When a guest leans on the robot's head, 200 N must go from the thin cap into the metal bracket below it. Design the part that carries it.

Take the top of the bracket as z = 0, the robot's middle as x = 0 and the line of its drive wheels' axles as y = 0, with y growing toward the back. The cap's curved underside lies about 122 mm above the bracket at y = 100, and your part is bonded to it there. A bent lug rises from the bracket behind that place. Its front face is at y = 122, and an M4 screw comes forward through an 8 mm hole in it at z = 16. This screw also holds the cap's back edge in position, so the bracket itself must not push the cap up: keep 1.5 mm of air until someone leans.

300 a year, indoors and out of sight.

A column 120 mm long under 200 N fails by buckling long before it crushes. A single rib of 20 x 4 mm in PA12 (1,700 MPa) would buckle at about 124 N. Two such ribs crossed have 2,750 mm⁴ and hold about 3,200 N. The cross has 144 mm² of section, so the pressure is only 1.4 MPa.

At the top, a pad of 36 x 28 mm and 2.5 mm thick follows the cap's curve and spreads the load into the bond. At the foot, the ribs end 1.5 mm above the bracket, so they touch it only when the cap gives. The screw can sink with them, as the lug's 8 mm hole leaves 2 mm of room below it.

A boss 14 mm square reaches back to the lug at y = 122. A melted-in M4 insert, in a 5 mm hole, takes the screw.

The curved pad, the crossed ribs and the sideways boss would need a costly mould. Printed from nylon powder, they come as one piece without any tool.

The part in CadQuery (millimetres):

```python
"""Cap prop. Takes a hand's weight from the back of the cap down to the head bracket.

Heights count from the floor here: the top of the bracket, z = 0 in the brief, lies at z = 648.
"""

import math
import cadquery as cq

INSERT_L = 8
TOP = 780
WALL = 3
BOND = 0.1
LINING = WALL + BOND  # inset of a bonded face
SEAM_Y = 30  # the body's widest line, where its front and back curves meet
FULL_FRONT, FULL_BACK, DRAFT = 2.4, 2.1, 0.06  # how full the sections are; lean of the flanks from the seam
ROWS = [(100, 221, -209, 209), (171, 217, -209, 197), (230, 208, -208, 183), (300, 194, -207, 167), (370, 183, -204, 158), (440, 182, -197, 158),
        (510, 190, -187, 167), (580, 195, -174, 181), (640, 186, -156, 190), (685, 169, -135, 188), (720, 145, -109, 176), (745, 117, -82, 155)]
CAP_HALF = 139.5
PROP_Y, PROP_RIB, PROP_PLAY = 100, (20, 4), 1.5  # the prop under the back of the cap
PLATE = 3
HEAD_Z = 645  # underside
HEAD_TOP = HEAD_Z + PLATE
PROP_LUG = (0, 122)
LUG_H = 16
BOSS = 14
BLOCK_PAD = 2.5


def profile(column):
    """Side (1), front (2) or back (3) line of the body: distance from the middle, or for front and back from the seam, height."""
    points = [(abs(row[column] - SEAM_Y * (column > 1)), row[0]) for row in ROWS] + [(0, TOP)]
    line = cq.Edge.makeSpline([cq.Vector(*p) for p in points], tangents=[cq.Vector(0, 1, 0), cq.Vector(-1, 0, 0)])
    return [line.positionAt(k / 400).toTuple()[:2] for k in range(401)]


PROFILES = [profile(column) for column in (1, 2, 3)]


def section(z):
    """Half width, depth in front of the seam, depth behind it and lean of the body at a height."""
    sizes = []
    for line in PROFILES:
        (r0, z0), (r1, z1) = next(((a, b) for a, b in zip(line, line[1:]) if b[1] >= z), line[-2:])
        sizes.append(r0 + (r1 - r0) * (z - z0) / (z1 - z0))
    return (*sizes, DRAFT * min(1, (sizes[0] / CAP_HALF) ** 3))


def flank(sizes, y):
    """Half width of a section at y."""
    half, front, back, lean = sizes
    depth, full = (back, FULL_BACK) if y > SEAM_Y else (front, FULL_FRONT)
    t = min(abs(y - SEAM_Y) / depth, 1)
    return (half - lean * depth * t * (1 - t) ** 2) * (1 - t ** full) ** (1 / full)


def rim_points(sizes, z, count=48):
    """Points round a section, anticlockwise from the middle of the back."""
    points = []
    for k in range(count):
        s, c = math.sin(2 * math.pi * k / count), math.cos(2 * math.pi * k / count)
        depth, full = (sizes[2], FULL_BACK) if c > 0 else (sizes[1], FULL_FRONT)
        y = SEAM_Y + depth * c * (abs(s) ** full + abs(c) ** full) ** (-1 / full)
        points.append(cq.Vector(-math.copysign(flank(sizes, y), s) if k % (count // 2) else 0, y, z))
    return points


def closed(points):
    edge = cq.Edge.makeSpline(points, periodic=True, parameters=list(range(len(points) + 1)))
    return cq.Wire.assembleEdges([edge])


def skin(inset=0):
    """The body as one solid, moved in by inset square to its surface."""
    side, wires = PROFILES[0], []
    for k in [*range(0, 389, 12), 396]:
        below, row, above = (rim_points(section(z), z) for _, z in (side[max(k - 2, 0)], side[k], side[k + 2]))
        points = [p - (row[(i + 1) % len(row)] - row[i - 1]).cross(above[i] - below[i]).normalized() * inset for i, p in enumerate(row)]
        wires.append(closed(points if 0 < k < 396 else [cq.Vector(p.x, p.y, points[0].z) for p in points]))
    return cq.Solid.makeLoft(wires)


def block(xs, ys, zs):
    """A box between limits."""
    sizes = (abs(b - a) for a, b in (xs, ys, zs))
    return cq.Workplane("XY", origin=(min(xs), min(ys), min(zs))).box(*sizes, centered=False)


(wide, thick), (x, y), z = PROP_RIB, PROP_LUG, HEAD_TOP + LUG_H

foot = cq.Workplane("XY", origin=(x, PROP_Y, HEAD_TOP + PROP_PLAY))
ribs = foot.rect(wide, thick).extrude(TOP - HEAD_TOP).union(foot.rect(thick, wide).extrude(TOP - HEAD_TOP))
boss = block((-BOSS / 2, BOSS / 2), (PROP_Y, y), (z - BOSS / 2, z + BOSS / 2))
insert_hole = cq.Workplane("XZ", origin=(x, y, z)).circle(5 / 2).extrude(INSERT_L + 3, both=True)

result = (
    block((-18, 18), (PROP_Y - 14, PROP_Y + 14), (TOP - 25, TOP))
    .cut(skin(LINING + BLOCK_PAD))
    .union(ribs)
    .union(boss)
    .intersect(skin(LINING))
    .cut(insert_hole)
)
```
